This part holds one end of a conveyor's tail roller and lets the fitter tension the belt. The roller's flanged bearing is 16 mm across and 5 mm wide; its axis lies 13.7 mm below the belt's top. With the belt at its nominal length, the bed's side has two M4 threads 28 and 44 mm from the axis, 6.4 mm below it. The roller must be able to move 18 mm outwards for tension and 4 mm inwards for slack. A running belt pulls 130 N on each end of the roller. Nothing may rise above the belt's underside, 1.2 mm below its top, because bottles pass over. Juice drips on it. Two conveyors need four, so 200 a year.

To move the roller and keep it held, the plate slides on its own two screws. One slot serves both: its end centres lie 24 and 62 mm from the axis, which gives 4 mm of slack and 18 mm of take-up. A single slot is also quicker to cut than two, and the plate can't swing down because both screws ride in it. It can still tilt while they are loose: 0.76 mm of play over the screws' 16 mm spacing allows 2.7°, which lifts or drops the roller's end by 1.7 mm at the belt's nominal length. So before tightening, the fitter lays a straightedge along the bed's underside and brings the plate's lower edge level with it.

The screws hold by friction. Two M4 drawn to 2 kN each resist 2 x 2,000 x 0.15 = 600 N against the belt's 130 N.

The plate is 7.9 mm stainless 304, laser-cut, with the bearing seat reamed to 16 H7. That supports the full width of the bearing behind its flange. It's 35 mm high, ends level with the belt's underside, and reaches 72 mm back, so 8 mm of metal remains behind the slot.

CAD program (CadQuery, mm):

```python
"""Tail plate."""

import cadquery as cq

p5 = 7.94
flat_w = 31.75
lead_in = 0.3
bed_h = 31.75
band_t = 1.2
roller_d = 25
slacken, tighten, take_up_w = 4, 18, 4.763  # the tail plates slide so far in their slots
liner_t = 3
roller_z, bed_z = -band_t - roller_d / 2, -band_t - liner_t - bed_h / 2
roller_od = 16
plate_l = 54
plate_screws = (28, 44)

plate_low, plate_top, post_half = -band_t - liner_t - bed_h, -band_t, flat_w / 2
slot_start, slot_end = plate_screws[0] - slacken, plate_screws[1] + tighten

end = plate_l + tighten

plate = (
    cq.Workplane("XY")
    .moveTo((end - post_half) / 2, (plate_low + plate_top) / 2)
    .rect(end + post_half, plate_top - plate_low)
    .extrude(p5 / 2, both=True)
    .edges("|Z")
    .fillet(2)
)

# H7 for an F688 bearing, with a lead-in at each mouth
plate = (
    plate.moveTo(0, roller_z)
    .circle(roller_od / 2)
    .extrude(p5, both=True, combine="cut")
    .edges("%CIRCLE")
    .edges(cq.selectors.RadiusNthSelector(-1))
    .chamfer(lead_in)
)

result = (
    plate.moveTo((slot_start + slot_end) / 2, bed_z)
    .slot2D(slot_end - slot_start + take_up_w, take_up_w)
    .extrude(p5, both=True, combine="cut")
)
```
